Needed: 300 cylinder bodies a year, for the electric legs of a motion platform. Each joins two end pieces and guides a piston between them.

Datum: the lower end face.

- The end pieces are 310 mm apart and follow ISO 15552 size 63: a 63 mm bore, and four M8 screws on a 56.5 mm square that enter about 18 mm at each end. Their spigots are 62.9 mm, 8 mm long below and 22 mm above, each with an O-ring.
- Two magnetic limit switches, 3.4 mm wide and 5 mm deep, drop in from one side and are set along the leg.
- A drive-in grease nipple with a 5 × 4 mm shank stands at 155 mm, in the middle of the switches' side. The piston's seals slide past it.
- The space below the piston breathes through an M6 filter plug, on the motor's side. At assembly the body is slid over the piston, lower end first, so the seals pass this plug's hole once, before the plug is in.
- Pull between the end pieces: 12 kN if a drive runs away.
- Dusty indoor air.

Bore, screw ports and switch slots all run the full length, so one extruded section makes them together. I use 6063-T6, 75 mm square, sawn and faced to 310 mm.

Four corner ribs hold the screws. Their 6.9 mm ports come out of the die ready for tapping M8, 24 mm deep. In a runaway each screw takes 3 kN. Three faces have two T-slots each, with a 3.6 mm mouth; the motor's face has none and takes the breather, 18 mm up, just above the lower spigot. The bore is used as drawn, since the piston runs on a soft guide strip. A 1 mm lead-in at each end lets the O-rings enter uncut.

At the nipple the wall is only 6 mm. Its seat is therefore a blind hole 4.5 mm deep, and just a 2 mm port goes through. That is small enough to deburr well, so it doesn't cut the passing seals. A sharp inner edge on the breather's M6 hole could cut them at assembly. I therefore round that edge to 0.5 mm, through the lower end of the bore, after tapping and before the piston goes in.

The part in CadQuery (millimetres):

```python
"""Barrel."""

import math
import cadquery as cq

BARREL_W, BARREL_BORE, TIE_PITCH, BARREL_Z, BARREL_L = 75, 63, 56.5, 116, 310  # ISO 15552 size 63 profile, its bore drawn to H11
FLAT_W, SLOT_AT, SLOT_MOUTH, SLOT_LIP, SLOT_W, SLOT_DEEP = 42, 14, 3.6, 1.2, 5.4, 5
RELIEF_AT = 23
TIE_PORT = 6.9
TIE_THREAD = 24
BARREL_LEAD_IN = 1
NIPPLE_Z, BREATHER_Z = 271, 134  # the piston's grease groove stands under the nipple at mid stroke
NIPPLE_SEAT = (4.97, 4.5)
NIPPLE_PORT = 2
BREATHER_ROUND = 0.5  # on the hole's inner edge, which the piston's seals pass at assembly


def ring(diameter, start=45, count=4):
    """Holes evenly spaced on a circle."""
    turns = [math.radians(start + 360 * k / count) for k in range(count)]
    return [(diameter / 2 * math.cos(turn), diameter / 2 * math.sin(turn)) for turn in turns]


TIE_SCREWS = ring(TIE_PITCH * math.sqrt(2))


def barrel_extrusion():
    """The extrusion: four corner ribs with screw ports, and two switch slots in each face but the motor's."""
    rib, face = (BARREL_W - TIE_PITCH) / 2, BARREL_W / 2
    root = TIE_PITCH / 2 + math.sqrt(rib**2 - (TIE_PITCH / 2 - RELIEF_AT) ** 2)
    tip = TIE_PITCH / 2 + rib * math.sqrt(0.5)

    outline = cq.Workplane("XY").moveTo(face, -FLAT_W / 2)
    for c, s in ((1, 0), (0, 1), (-1, 0), (0, -1)):  # a flat and a corner rib per quarter turn
        flat_end, rib_start, rib_tip, rib_end, next_flat = [
            (c * x - s * y, s * x + c * y)
            for x, y in (
                (face, FLAT_W / 2),
                (root, RELIEF_AT),
                (tip, tip),
                (RELIEF_AT, root),
                (FLAT_W / 2, face),
            )
        ]
        outline = outline.lineTo(*flat_end).lineTo(*rib_start).threePointArc(rib_tip, rib_end).lineTo(*next_flat)
    body = outline.close().extrude(BARREL_L)

    pockets = (
        cq.Workplane("XY")
        .pushPoints([(face - (SLOT_DEEP + SLOT_LIP) / 2, s * SLOT_AT) for s in (-1, 1)])
        .rect(SLOT_DEEP - SLOT_LIP, SLOT_W)
        .extrude(BARREL_L)
        .edges("|Z")
        .fillet(0.6)
    )
    slots = (
        cq.Workplane("XY")
        .pushPoints([(face, s * SLOT_AT) for s in (-1, 1)])
        .rect(2 * SLOT_DEEP, SLOT_MOUTH)
        .extrude(BARREL_L)
        .union(pockets)
    )
    for turn in (90, 180, 270):
        body = body.cut(slots.rotate((0, 0, 0), (0, 0, 1), turn))

    ports = cq.Workplane("XY").pushPoints(TIE_SCREWS).circle(TIE_PORT / 2).extrude(BARREL_L)
    return body.cut(ports)


NIPPLE = (0, -BARREL_W / 2, NIPPLE_Z - BARREL_Z)
BREATHER = (BARREL_W / 2, 0, BREATHER_Z - BARREL_Z)

# drawn on YZ to keep the seam of the bore's surface away from the breather, whose edge is rounded
bore = (
    cq.Workplane("YZ")
    .polyline([
        (0, 0),
        (BARREL_BORE / 2 + BARREL_LEAD_IN, 0),  # for the O-ring
        (BARREL_BORE / 2, BARREL_LEAD_IN),
        (BARREL_BORE / 2, BARREL_L - BARREL_LEAD_IN),
        (BARREL_BORE / 2 + BARREL_LEAD_IN, BARREL_L),
        (0, BARREL_L),
    ])
    .close()
    .revolve(360, (0, 0), (0, 1))
)
barrel = barrel_extrusion().cut(bore)

for z in (0, BARREL_L - TIE_THREAD):
    threads = cq.Workplane("XY", origin=(0, 0, z)).pushPoints(TIE_SCREWS).circle(8 / 2).extrude(TIE_THREAD)
    barrel = barrel.cut(threads)

breather = cq.Workplane(cq.Plane(BREATHER, (0, 0, -1), (1, 0, 0))).circle(6 / 2).extrude(-BARREL_W / 4)
barrel = barrel.cut(breather)
barrel = barrel.edges("%BSPLINE").fillet(BREATHER_ROUND)  # so far only this hole's edge in the bore is such a curve

nipple_seat = (
    cq.Workplane("XY", origin=NIPPLE)
    .polyline([
        (0, 0),
        (NIPPLE_SEAT[0] / 2, 0),
        (NIPPLE_SEAT[0] / 2, NIPPLE_SEAT[1]),
        (0, NIPPLE_SEAT[1] + 0.3 * NIPPLE_SEAT[0]),  # the drill's point
    ])
    .close()
    .revolve(360, (0, 0), (0, 1))
)
nipple_port = cq.Workplane("XZ", origin=NIPPLE).circle(NIPPLE_PORT / 2).extrude(-BARREL_W / 4)
barrel = barrel.cut(nipple_seat).cut(nipple_port)

result = barrel
```
